Needed: the pair of upright cheeks between which a pallet truck's steering handle hinges. 400 cheeks a year, two to a truck.

Datum: the hinge axis; x is the way the handle folds, z is up.
- Below: a round steel head, 76 mm across with a 46 mm recess and a 1 mm chamfer round its top edge, its top face at z = -75. The cheeks stand on its rim.
- Handle stem: 50.8 mm wide, and it swings between them through 69°.
- Pins through both cheeks: the hinge, 10 mm; a stop for the folded handle at (13.3, -21.3) and a stop for the upright one at (-19.7, -46.2), both 8 mm.
- Load: 400 N on the grips, 324 mm from the hinge. Folded, this puts 6.5 kN on the first stop pin, shared by the two cheeks.
- The pins must lie parallel.

Each cheek takes half of 6.5 kN at an 8 mm hole. In 4.76 mm plate that is 3,250 / (8 × 4.76) = 85 MPa of bearing pressure, which S235 stands. So a flat laser-cut plate is enough, welded to the round head.

The two cheeks stand 52 mm apart inside, which leaves 0.6 mm on each side of the stem. At that distance from the centre the head's rim is only about 41 mm long at the cheek's outer face, so the foot is 38 mm wide. Above it the plate widens to hold the two stop pins, which lie to either side of the hinge, and then narrows to a rounded top.

Three holes must line up across the pair. Welding would move them, so they are reamed through both cheeks afterwards. The model shows them finished, at 10 and 8 mm; the laser must cut them at 9 and 7 mm. A reamer follows the hole it finds and should take only about 0.2 mm, so after welding a guided core drill first trues them through both cheeks, to 9.8 and 7.8 mm.

The model, in CadQuery:

```python
"""Tiller lug."""

import math
import cadquery as cq

PLATE = 4.76
TILLER_HINGE_Z = 1025
TILLER_LEAN = 6
SPINDLE_TOP = 950
STEM_CUT = -20
STEM_MITRE = 55
CROSS_PIN_D = 8  # the stem's two stops; the gas spring stands on the one that it folds down onto
GAS_FOOT = (15.5, -19.8)
MITRE_NORMAL = (math.sin(math.radians(STEM_MITRE)), -math.cos(math.radians(STEM_MITRE)))
TILLER_STOP = (-18 + CROSS_PIN_D / 2 * MITRE_NORMAL[0], STEM_CUT - 18 * math.tan(math.radians(STEM_MITRE)) + CROSS_PIN_D / 2 * MITRE_NORMAL[1])


def upright(spot):
    """A spot of the stem's frame, as x and z from the hinge with the tiller at rest."""
    x, z = spot
    lean = math.radians(TILLER_LEAN)
    return x * math.cos(lean) + z * math.sin(lean), z * math.cos(lean) - x * math.sin(lean)


def make_tiller_lug():
    low = SPINDLE_TOP - TILLER_HINGE_Z
    # a third number rounds that corner
    corners = [(-19, low), (19, low), (19, low + 15, 15), (36, -25, 20), (14, 16, 14), (-14, 16, 14), (-36, -45, 15), (-19, low + 8, 5)]
    lug = (
        cq.Workplane("XZ")
        .polyline([c[:2] for c in corners])
        .close()
        .pushPoints([(0, 0)])
        .circle(10 / 2)
        .pushPoints([upright(GAS_FOOT), upright(TILLER_STOP)])
        .circle(CROSS_PIN_D / 2)
        .extrude(PLATE / 2, both=True)
    )
    for c in corners:
        if len(c) > 2:
            lug = lug.edges("|Y").edges(cq.selectors.NearestToPointSelector((c[0], 0, c[1]))).fillet(c[2])
    return lug


result = make_tiller_lug()
```
